A spraying drone of 16.4 kg lands on two level skid tubes, 14 mm in diameter and 480 mm long, and needs a cushion near each of their four ends, 800 a year. Measured from the tube's end, a leg joint occupies the tube from 128 mm onward and hangs 10 mm below the tube's axis, and a 3 mm thick rubber end ring, as large outside as the cushion, sits at each end of the cushion. Touchdown at 0.8 m/s brings 5.2 J, shared by the four cushions with their end rings and the springing legs, on wet soil, stubble or concrete; the leg joints should not strike the ground first.

The leg joint hangs 10 mm below the axis, so the cushion must reach lower. I choose foam tube of 30 mm outside diameter, which touches the ground 15 mm below the axis and gives 5 mm of squeeze before the joint lands. The wall is 8 mm, so 3 mm of its thickness is left at that point.

At rest each sleeve and its two rings carry 16.4 × 9.81 / 4 = 40 N. Stopping their quarter of the 5.2 J within 5 mm would take 260 N on average; the legs take part of that.

A length of 109 mm, with the two rings, ends 115 mm from the tube's end and stays 13 mm clear of the joint. The bore is 14 mm, the size of the skid. The sleeve is foam tube cut to length and needs no mould.

The part in CadQuery (millimetres):

```python
"""Skid sleeve. z runs along the skid from the sleeve's outer end, 3 mm in from the tube's end."""

import cadquery as cq

SKID_D = 14
FOAM_D = 30
FOAM_L = 109

result = cq.Workplane("XY").circle(FOAM_D / 2).circle(SKID_D / 2).extrude(FOAM_L)
```
